An open toothed belt pulls a carriage from both ends. This piece presses a belt end into its toothed plate and passes the pull to the carriage. Datum: inner edge of the toothed plate; heights above the belt's back.

- Belt: 16 mm wide, its end punched with 3.2 mm holes on the centre line at 15 and 25 mm. Pull up to 470 N, away from the carriage's middle.
- Toothed plate, under the belt: 18 × 40 mm, M3 threads on the centre line at 15 and 25 mm.
- Carriage, above: its underside is 2.87 mm up. A cross groove from −0.2 to 10 mm rises to 4.97 mm. A 4.5 mm hole comes down into it from above, at 5 mm.
- The belt end must come off without drilling or cutting.
- Make 600 a year.

There are only 2.87 mm between belt and carriage, so the clamp has to be thin and still press evenly between two screws. Steel is three times as stiff as aluminium at the same thickness. I mill it from C45 flat bar and blacken it.

The plate is 18 × 40 mm, like the toothed plate below, and 2.7 thick. Two countersunk M3 screws sit flush, so their heads stay clear of the carriage.

The first 10 mm stand up as a rib, 4.97 mm high over all, that fills the carriage's groove. The pull goes through the rib's outer face: 470 N on 18 × 2.1 mm is 12 MPa. An M4 thread through the rib takes one screw from above, which only holds the clamp in place. Across a countersink, the plate sees about 470 / 37 mm² = 13 MPa in tension.

The part in OpenSCAD (millimetres):

```openscad
// Belt clamp. z = 0 presses on the back of the belt; y runs from the rib outward.

$fn = 96;
EPS = 0.01;

SIDE = 46;  // width of the cut that leaves the rib standing, well over the part's own
THREAD_3 = 3.4;  // M3 clearance hole

// AT5 belt
AT5_PITCH = 5;
AT5_BACK = 1.5;
AT5_CORD = 0.61;

MAIN_TEETH = 14;
PITCH_R = MAIN_TEETH * AT5_PITCH / 2 / PI;
PULLEY_OD = round(2 * (PITCH_R - AT5_CORD) * 100) / 100;
BELT_LAND = PULLEY_OD / 2;
BAR_W = 18;
CLAMP_TEETH = 8;
CLAMP_T = 2.7;
CLAMP_R = 1;
CLAMP_L = CLAMP_TEETH * AT5_PITCH;
CLAMP_Z = BELT_LAND + AT5_BACK;
CLAMP_SCREWS = [3 * AT5_PITCH, 5 * AT5_PITCH];
CLAMP_SINK_D = 6.72;  // ISO 10642 M3
RIB_L = 10;
RIB_TOP = 17;
RIB_HOLE_D = 4;

module clamp_outline() {
    offset(r = CLAMP_R)
        offset(delta = -CLAMP_R)
            translate([-BAR_W / 2, 0])
                square([BAR_W, CLAMP_L]);
}

// Through hole with a 90 degree countersink, its top face at z = CLAMP_T
module countersunk_hole() {
    sink_h = (CLAMP_SINK_D - THREAD_3) / 2;
    translate([0, 0, -EPS])
        cylinder(h = CLAMP_T + 2 * EPS, d = THREAD_3);
    translate([0, 0, CLAMP_T - sink_h])
        cylinder(h = sink_h + EPS, d1 = THREAD_3, d2 = CLAMP_SINK_D + 2 * EPS);
}

module clamp() {
    difference() {
        linear_extrude(height = RIB_TOP - CLAMP_Z)
            clamp_outline();

        translate([-SIDE / 2, RIB_L, CLAMP_T])
            cube([SIDE, CLAMP_L, RIB_TOP]);

        for (y = CLAMP_SCREWS)
            translate([0, y, 0])
                countersunk_hole();

        translate([0, RIB_L / 2, -EPS])
            cylinder(h = RIB_TOP - CLAMP_Z + 2 * EPS, d = RIB_HOLE_D);
    }
}

clamp();
```
